- Shields a drone's nose camera and carries a 50 g action camera above it.
- Datum: top of the flat deck plate; x from the centre line, y forward from the drone's centre.
- M2 screws from above at (±17.6, 72) and (±17.8, 50.3).
- Rubber buttons, 4.9 across and 1.4 high, stand on the deck at (±17.6, 66.1) and (±16.4, 40.8).
- The nose camera, 20 wide and 23.3 high, looks forward and tilts up to 35° about y 60.2, z −8.2; its back is 7 behind that axis and its top, when level, 19.65 above it. Its cradle reaches x ±12.4 and z 10.6, and moves 1 mm each way.
- The action camera has a tongue for a 5.4 gap and an M2 cross bolt at y 52.9, z 23.2.
- Worst load: 50 N rearward at that bolt, on one side of the tongue.
- 5,000 a year.

The camera has to see out at the front and swing back at the rear, so the shell is an open arch with two legs, side windows and a sloping back. At 5,000 a year I mould it in PA6, parted at its foot; only the cross hole needs slides.

Walls are 1.4 mm in general. The arch, which meets obstacles first, has 2.5 mm. The back has just 1 mm and nine outside fins. With its foot at y 41.2 the camera, at 35°, would clear it by only 0.03 mm, and a moving cradle would touch. So the foot is at y 40.2: back and gussets stand 1 mm further rearward, with fins and sill, and the haunches 0.85 mm. That gives the camera just the 1 mm that its cradle moves, and still leaves 0.2 mm to the rear buttons. The fins end at z 9.7, below the edge where the back turns forward to the roof, so that no tip stands free.

Two lugs, 3.3 mm thick and 5.4 mm apart, take the tongue. With 50 N on one lug, 6.2 mm above a root about 10.6 mm long, the stress is 310 / (3.3 x 10.6² / 6) = 5 MPa. The same push tips the canopy with 50 x 23.2 = 1,160 N mm; over 21.7 mm between screws that is about 27 N on each front screw. The flange under them is 1.8 mm thick, with holes of at least 5.6 mm round the front buttons.

The model, in CadQuery:

```python
"""Canopy."""

import math
import cadquery as cq

WHEELBASE = 128
ROTOR = WHEELBASE / 2 / math.sqrt(2)
SIDES = (1, -1)
DRAFT = 1
SHUT_OFF = 3  # the side windows' rear edges lean so many degrees, where the mould's halves shut on each other
M2 = 2
M2_CLEAR = 2.2
HEAD_ROOM = 4.3
STRUT_X = 17.6
NOSE_SCREW, WELL_SCREW = (STRUT_X, 72), (17.8, 50.3)
DAMPERS = [(STRUT_X, 66.1), (16.4, 40.8)]
FLANK_X = 23.8
HOOD_WALL, FLANGE_T = 1.4, 1.8
HOOD_WALLS = {"face": 2.5, "back": 1, "gusset": 0.9, "haunch": 1.2}  # thick at the arch; thin at the ribbed back, where the tilted camera needs the room
HOOD_FACETS = {  # three points on each plane of the right side
    "face": [(0, 73.8, 1.8), (10, 73.8, 1.8), (0, 65.9, 19.1)],
    "toe": [(0, 74, 0), (10, 74, 0), (0, 73.9, 1.8)],
    "brow": [(0, 65.9, 19.1), (10, 65.9, 19.1), (0, 64.1, 19.9)],
    "roof": [(0, 64.1, 19.9), (10, 64.1, 19.9), (0, 47.7, 16)],
    "nape": [(0, 47.7, 16), (10, 47.7, 16), (0, 44, 11.6)],
    "back": [(0, 43, 11.6), (10, 43, 11.6), (0, 40.2, 0)],  # its inside is 1 from the camera at 35 degrees
    "shoulder": [(8.4, 47.7, 16), (21.5, 47.5, 4.2), (7.6, 65.9, 19.1)],
    "blade": [(8.4, 47.7, 16), (9.6, 44, 11.6), (17.2, 45.6, 7.6)],
    "haunch": [(21.6, 46.55, 0), (9.9, 40.35, 0), (12.8, 42.45, 7.5)],  # between the camera and the rear buttons
    "gusset": [(9.9, 40.2, 0), (12.8, 42.3, 7.5), (9.6, 43, 11.6)],
    "heel": [(22.3, 49.8, 0), (20.6, 46.9, 0), (22.1, 49.8, 8)],
    "flank": [(22.3, 40, 0), (22.3, 70, 0), (22.1, 40, 8)],
}
HOOD_CENTRE = (0, 55, 5)
ARCH_HALF = [(0, 17.9), (5.6, 17.9), (11.1, 13.3), (12.7, 0), (12.7, -1), (0, -1)]  # x and z
LEG_IN, LEG_OUT, LEG_LEAN, RAIL_IN, RAIL_ROOT_R = 12.9, 15, 6.5, 19.8, 1.8
WINDOW_REAR, WINDOW_FRONT, WINDOW_KNEE = 53.9, 69.2, (62.7, 13.2)
FLANGE = [(13.5, 73.5), (LEG_OUT, 74), (19.4, 74, 0.5), (21.8, 69.6, 5), (23.2, 63.3, 0.3), (22.3, 62.3), (22.3, 52), (13.5, 52)]
SIDE_WINDOW = [(9.7, 61.5, 0.6), (13.7, 62.9), (LEG_OUT + 0.3, 62.9), (LEG_OUT + 0.3, 66.1), (RAIL_IN, 66.1), (RAIL_IN, WINDOW_REAR), (9.7, 56.3, 1)]
DAMPER_ROOM, WELL_BOSS_R = 5.8, 3.3
LUG_GAP, LUG_T, LUG_R, LUG_AT, LUG_SINK_D, LUG_SINK = 5.4, 3.3, 3.4, (52.9, 23.2), 4, 1
LUG_FRONT, LUG_REAR = (57.2, 17), (44.3, 11.7)
SADDLE = [(64.1, 19.9), (50.6, 15.4), (49.8, 17.5), (49.8, 30), (64.1, 30)]  # y and z
FIN_COUNT, FIN_PITCH, FIN_T = 9, 2.05, 1.05
FIN = [(43, 10.3), (40.3, 6.7), (38.8, 0.9), (40.9, 0.9)]  # y and z
SILL, SILL_T = [(0, 41), (10.1, 41), (9, 38.2), (0, 38.2)], 1


def directions(points, k):
    """The ways from a corner back to the last one and on to the next, and half the angle between them."""
    back = (points[k - 1] - points[k]).normalized()
    on = (points[(k + 1) % len(points)] - points[k]).normalized()
    return back, on, back.getAngle(on) / 2


def rounding(corners):
    """The start, middle, end and centre of each corner's arc; all are the corner itself where it is sharp."""
    points = [cq.Vector(c[0], c[1]) for c in corners]
    arcs = []
    for k, (p, corner) in enumerate(zip(points, corners)):
        back, on, half = directions(points, k)
        r = corner[2] if len(corner) > 2 else 0
        inward = (back + on).normalized()
        centre = p + inward * (r / math.sin(half))
        arcs.append((p + back * (r / math.tan(half)), centre - inward * r, p + on * (r / math.tan(half)), centre))
    return arcs


def outline(plane, corners):
    """A closed wire with these corners on a workplane, each rounded by its radius."""
    arcs = rounding(corners)
    wire = plane.moveTo(arcs[-1][2].x, arcs[-1][2].y)
    for corner, (a, middle, b, _) in zip(corners, arcs):
        wire = wire.lineTo(a.x, a.y)
        if len(corner) > 2:
            wire = wire.threePointArc((middle.x, middle.y), (b.x, b.y))
    return wire.close()


def inset(corners, distance):
    """The same outline with each side moved in; its arcs keep their centres."""
    points = [cq.Vector(c[0], c[1]) for c in corners]
    winding = sum(a.cross(b).z for a, b in zip(points, points[1:] + points[:1]))
    moved = []
    for k, (p, corner) in enumerate(zip(points, corners)):
        back, on, half = directions(points, k)
        step = distance * math.copysign(1, winding * on.cross(back).z)
        q = p + (back + on).normalized() * (step / math.sin(half))
        moved.append((q.x, q.y, *(r - step for r in corner[2:])))
    return moved


def whole(half):
    """A right half and its mirror image as one outline."""
    right = [c for c in half if c[0]]
    return right + [(-c[0], *c[1:]) for c in right[::-1]]


def spread(count, pitch):
    return [(k - (count - 1) / 2) * pitch for k in range(count)]


def lean(height, angle=DRAFT):
    return height * math.tan(math.radians(angle))


def prism(corners, z0, z1, draft=DRAFT):
    """An outline at z0, drawn up to z1 and narrowing by the draft on its way; a negative draft widens it."""
    top = inset(corners, lean(z1 - z0, draft))
    faces = [cq.Face.makeFromWires(outline(cq.Workplane("XY", origin=(0, 0, z)), c).val()) for c, z in ((corners, z0), (top, z1))]
    low, high = rounding(corners), rounding(top)
    for k, corner in enumerate(corners):
        a, b, c, d = low[k - 1][2], low[k][0], high[k][0], high[k - 1][2]
        side = [(a.x, a.y, z0), (b.x, b.y, z0), (c.x, c.y, z1), (d.x, d.y, z1)]
        faces.append(cq.Face.makeFromWires(cq.Wire.makePolygon(side, close=True)))
        if len(corner) > 2:
            start, middle, _, centre = low[k]
            ray = middle - centre
            half = math.degrees(ray.getAngle(start - centre))
            foot = cq.Vector(centre.x, centre.y, z0)
            cone = cq.Solid.makeCone(corner[2], top[k][2], z1 - z0, foot, cq.Vector(0, 0, 1), 2 * half)
            cone = cone.rotate(foot, foot + cq.Vector(0, 0, 1), math.degrees(math.atan2(ray.y, ray.x)) - half)
            faces += [f for f in cone.Faces() if f.geomType() == "CONE"]
    return cq.Workplane(obj=cq.Solid.makeSolid(cq.Shell.makeShell(faces)))


def peg(d, at, z0, z1, draft=DRAFT):
    """A disc at z0, drawn up or down to z1 and narrowing by the draft on its way."""
    height = abs(z1 - z0)
    return cq.Workplane(obj=cq.Solid.makeCone(d / 2, d / 2 - lean(height, draft), height, cq.Vector(*at, z0), cq.Vector(0, 0, z1 - z0)))


def across_x(corners, x0, x1):
    """A side profile (y, z), drawn from x0 to x1."""
    return outline(cq.Workplane("YZ", origin=(x0, 0, 0)), corners).extrude(x1 - x0)


def across_y(corners, y0, y1):
    """A front profile (x, z), drawn from y0 to y1."""
    return outline(cq.Workplane("XZ", origin=(0, y0, 0)), corners).extrude(y0 - y1)


def both(shape):
    return shape.mirror("YZ", union=True)


def hood(facets, insets, floor):
    """The solid inside the facets and their mirror images, each moved in by its inset."""
    centre = cq.Vector(*HOOD_CENTRE)
    solid = cq.Workplane("XY", origin=(0, centre.y, floor)).box(4 * FLANK_X, 4 * FLANK_X, 2 * FLANK_X, centered=(True, True, False))
    for name, points in facets.items():
        for side in SIDES:
            a, b, c = (cq.Vector(side * x, y, z) for x, y, z in points)
            out = (b - a).cross(c - a).normalized()
            out = out * math.copysign(1, out.dot(a - centre))
            if side > 0 or abs(out.x) > 1e-6:
                plane = cq.Plane(origin=a - out * insets(name), normal=out)
                solid = solid.cut(cq.Workplane(plane).rect(16 * FLANK_X, 16 * FLANK_X).extrude(8 * FLANK_X))
    return solid


def lug_profile():
    """The lug's side: a round head, with a tangent down to the roof at front and rear."""
    y, z = LUG_AT
    touches = []
    for start, way in ((LUG_FRONT, 1), (LUG_REAR, -1)):
        reach = math.hypot(start[0] - y, start[1] - z)
        angle = math.atan2(start[1] - z, start[0] - y) + way * math.acos(LUG_R / reach)
        touches.append((y + LUG_R * math.cos(angle), z + LUG_R * math.sin(angle)))
    return (
        cq.Workplane("YZ")
        .moveTo(*touches[0])
        .threePointArc((y, z + LUG_R), touches[1])
        .lineTo(*LUG_REAR)
        .lineTo(LUG_FRONT[0], LUG_REAR[1])
        .lineTo(*LUG_FRONT)
        .close()
    )


def tapered(x0, x1, z0, height=30, angle=DRAFT):
    """A slab from x0 to x1 at z0, which narrows upward; it drafts what is drawn across x."""
    slack = lean(height, angle)
    return across_y([(x0, z0), (x1, z0), (x1 - slack, z0 + height), (x0 + slack, z0 + height)], -2 * ROTOR, 2 * ROTOR)


def canopy_skin():
    """The canopy as the cavity forms it: solid, with lugs, fins and screw wells."""
    high = 2 * LUG_AT[1]
    lug = lug_profile().extrude(2 * LUG_GAP).intersect(tapered(LUG_GAP / 2 - 0.1, LUG_GAP / 2 + LUG_T + 0.1, LUG_REAR[1] - 1, angle=0.6))
    fin = across_x(FIN, -FIN_T, FIN_T).intersect(tapered(-FIN_T / 2 - 0.08, FIN_T / 2 + 0.08, 0, angle=0.6))
    beside_leg = (
        across_y([(LEG_OUT, FLANGE_T), (2 * FLANK_X, FLANGE_T), (2 * FLANK_X, high), (LEG_OUT - lean(high - FLANGE_T, LEG_LEAN), high)], WINDOW_REAR - 2, 2 * ROTOR)
        .intersect(prism([(9, WINDOW_REAR + 3.8), (RAIL_IN, WINDOW_REAR + 0.9), (2 * FLANK_X, WINDOW_REAR - 0.3), (2 * FLANK_X, 2 * ROTOR), (9, 2 * ROTOR)], 0, high, -SHUT_OFF))
        .cut(across_x([(WINDOW_REAR, 0), (WINDOW_REAR + 2 * RAIL_ROOT_R, 0), (WINDOW_REAR + 2 * RAIL_ROOT_R, FLANGE_T - 0.1), (WINDOW_REAR + 0.5, FLANGE_T, RAIL_ROOT_R), (WINDOW_REAR, FLANGE_T + 2 * RAIL_ROOT_R)], LEG_IN, 2 * FLANK_X + 1))
    )
    skin = (
        hood(HOOD_FACETS, lambda name: 0, 0)
        .cut(both(beside_leg))
        .cut(both(across_y([(LEG_OUT - 1, -1), (2 * FLANK_X, -1), (2 * FLANK_X, FLANGE_T), (LEG_OUT - 1, FLANGE_T)], WINDOW_KNEE[0], 2 * ROTOR)))
        .union(both(prism(FLANGE, 0, FLANGE_T, 2 * DRAFT)))
        .cut(across_x(SADDLE, -LUG_GAP / 2 - 0.3, LUG_GAP / 2 + 0.3))
        .union(both(lug))
        .union(prism(whole(SILL), 0, SILL_T, 3 * DRAFT))
    )
    for x in spread(FIN_COUNT, FIN_PITCH):
        skin = skin.union(fin.translate((x, 0, 0)))
    return skin.cut(both(peg(HEAD_ROOM + 2 * lean(8), WELL_SCREW, FLANGE_T + 10, FLANGE_T)))


def canopy_room():
    """What the core takes out of the skin: the camera's room, the arch and the windows."""
    high = HOOD_FACETS["roof"][0][2]
    facets = {**HOOD_FACETS, "saddle": [(0, *SADDLE[0]), (10, *SADDLE[0]), (0, *SADDLE[1])]}
    boss_x, boss_y, reach = WELL_SCREW[0] - WELL_BOSS_R, WELL_SCREW[1] + WELL_BOSS_R, RAIL_IN - 1  # round, so that a ball-ended key passes it to the screw that locks the camera's tilt
    plan = [(0, 2 * ROTOR), (LEG_IN, 2 * ROTOR), (LEG_IN, WINDOW_REAR + 4), (reach, WINDOW_REAR + 4), (reach, boss_y), (boss_x, boss_y, WELL_BOSS_R), (boss_x, ROTOR / 2), (0, ROTOR / 2)]
    knee_y, knee_z = WINDOW_KNEE
    return (
        hood(facets, lambda name: HOOD_WALLS.get(name, HOOD_WALL), -1)
        .intersect(prism(whole(plan), -1, high, 0.6))
        .union(across_y(whole(ARCH_HALF), knee_y + 0.8, 2 * ROTOR))
        .union(both(prism(SIDE_WINDOW, -1, high, 0.6)))
        .union(both(across_x([(knee_y - 1, -1), (WINDOW_FRONT, -1), (knee_y, knee_z), (knee_y - 1, knee_z)], LEG_IN - 1, LEG_OUT + 1)))
        .union(both(peg(DAMPER_ROOM, DAMPERS[0], -1, FLANGE_T + 0.5, 2 * DRAFT)))
    )


def screw_holes():
    return both(cq.Workplane("XY", origin=(0, 0, -1)).pushPoints([NOSE_SCREW, WELL_SCREW]).circle(M2_CLEAR / 2).extrude(FLANGE_T + 1))


def lug_bores(length=LUG_T):
    """The action camera's cross hole with its counterbores; each is formed by a slide."""
    outer = LUG_GAP / 2 + LUG_T - LUG_SINK
    steps = [(LUG_GAP / 2 - 0.5, 0), (LUG_GAP / 2 - 0.5, M2 / 2), (outer, M2 / 2 + 0.03), (outer, LUG_SINK_D / 2), (outer + length, LUG_SINK_D / 2 + lean(length)), (outer + length, 0)]  # x and r
    return both(cq.Workplane("XY", origin=(0, *LUG_AT)).polyline(steps).close().revolve(360, (0, 0, 0), (1, 0, 0)))


result = canopy_skin().cut(canopy_room()).cut(screw_holes()).cut(lug_bores())
```
